An optical distance sensor has to look straight up at the lower end of a coupling pin in a towing robot. Please design its holder.

The pin's axis is vertical and stands 40 mm out from the outer face of a side frame of 3 mm stainless sheet. The sensor is 32 mm long across the frame, 20 mm high and 12 mm deep, and is centred on that axis, with its middle 128 mm above the floor. Its back is therefore 6 mm ahead of the axis. Two M3 screws pass through it from the rear, 24 mm apart along its length. It weighs 15 g. The pin's end comes down to 155 mm above the floor, and to 143 mm if somebody steps on the pin.

The real load is a technician's hand or a snagged cable, say 50 N in any direction. Mop water can splash up here. Two per robot make 300 a year.

For a 15 g sensor the holder can be a plain upright plate, welded by one short end to the frame. No bend is needed, because the sensor's back is already square to the frame.

It is laser cut from 3 mm 304, like the frame sheet, and passivated after welding. Two tapped M3 holes, 28 and 52 mm from the frame, take the screws, so nobody has to hold a nut behind it.

The plate is 58 mm long: 56 mm to the sensor's far end and 2 mm more. It is 20 mm high, the same as the sensor, so nothing rises into the view of the pin.

A knock from front or rear meets its weak direction. With 50 N at the tip, the stress at the weld is 50 × 58 / (20 × 9 / 6) = 97 MPa, under half of the steel's yield.

The model, in CadQuery:

```python
"""Sensor tab, drawn lying flat.

x runs out from the frame, whose outer face is at x = -40, y is upright and z points to the rear, where the sensor sits.
The origin is on the plate's front face, in line with the pin's axis and 128 above the floor.
"""

import cadquery as cq

PIN_PITCH = 350
SHEET = 3
FRAME_X = 132
FRAME_OUT = FRAME_X + SHEET
PIN_SENSOR_HOLES = 24
SENSOR_TAB = (58, 20)


result = (
    cq.Workplane("XY", origin=(FRAME_OUT - PIN_PITCH / 2, 0, 0))
    .box(*SENSOR_TAB, SHEET, centered=(False, True, False))
    .cut(
        cq.Workplane("XY")
        .pushPoints([(-PIN_SENSOR_HOLES / 2, 0), (PIN_SENSOR_HOLES / 2, 0)])
        .circle(3 / 2)
        .extrude(SHEET)
    )
)
```
